An aquarium light can be hung from four wires, each looped round a small knob on the hood's end faces. Design that knob.

It stands on a flat plastic face. In the face is a hexagon socket, 5.55 across flats and 3.5 deep, which must keep the knob from turning. A 2.9 mm thread-forming screw comes through the socket's floor from behind, and its tip ends 3.0 mm beyond the face. The wire is 1 mm thick and pulls upward, along the face. Allow for two knobs carrying the whole 22 N, so 11 N on one. The loop must not slip off when the wire goes slack. The air is damp and the knob is in plain view. It may stand out at most 6 mm from the face. We need 40,000 a year.

A turned metal knob would do, but at 40,000 a year a moulded one in PA6 is the cheaper way, and the load is small.

From the face outward come a collar 9.5 across, a neck 6 across and 1.3 wide for the 1 mm wire, and a flange 8.5 across that keeps a slack loop on. The whole head stands out 5 mm.

The hexagon stem is 5.4 across flats, 0.15 less than the socket, and 3.2 long, so it stays clear of the socket's floor and the collar seats on the face. A 2.3 mm pilot bore, 7.2 deep from the stem's end, ends 1 mm past the screw's tip and leaves the outer face closed.

With 11 N against the flange, the neck bends under 11 × 1.3 = 14 N mm. On a section modulus of 21 mm³ that is under 1 MPa. The mould splits along the knob's axis to free the neck, and one core pin forms the bore.

CAD program (CadQuery, mm):

```python
"""Knob. The stem stands in the socket in the hood's end face; a hanging wire loops round the neck."""

import cadquery as cq

PLAY = 0.3
EDGE_R = 0.4
PILOT_D = 2.3
SINK_DEPTH = 3.5
KNOB_L = 5
COLLAR_D, COLLAR_L, NECK_D, NECK_L, FLANGE_D, FLANGE_L, KNOB_D = 9.5, 1.2, 6, 1.3, 8.5, 1.1, 6.5
STEM_AF, STEM_L, KNOB_BORE = 5.4, SINK_DEPTH - PLAY, 7.2  # hexagon stem

neck, flange, cone = COLLAR_L + NECK_L, COLLAR_L + NECK_L + FLANGE_L, 0.1
half = (
    cq.Sketch()
    .polygon([
        (0, 0), (COLLAR_D / 2, 0), (COLLAR_D / 2, COLLAR_L - cone),
        (NECK_D / 2, COLLAR_L), (NECK_D / 2, neck), (FLANGE_D / 2, neck + cone), (FLANGE_D / 2, flange - cone),
        (KNOB_D / 2, flange), (KNOB_D / 2, KNOB_L - cone), (0, KNOB_L), (0, 0),
    ])
    .vertices(">>Y[-2]")
    .fillet(0.8)
    .reset()
    .vertices(cq.selectors.BoxSelector((NECK_D / 2 - cone, 0, -1), (KNOB_D / 2 + cone, flange + cone, 1)))
    .fillet(EDGE_R)
    .reset()
)
stem = cq.Workplane("XY").polygon(6, STEM_AF, circumscribed=True).extrude(-STEM_L)
knob = (
    cq.Workplane("XZ")
    .placeSketch(half)
    .revolve(360, (0, 0, 0), (0, 1, 0))
    .union(stem)
    .faces("<Z")
    .workplane()
    .hole(PILOT_D, KNOB_BORE)
)

result = knob
```
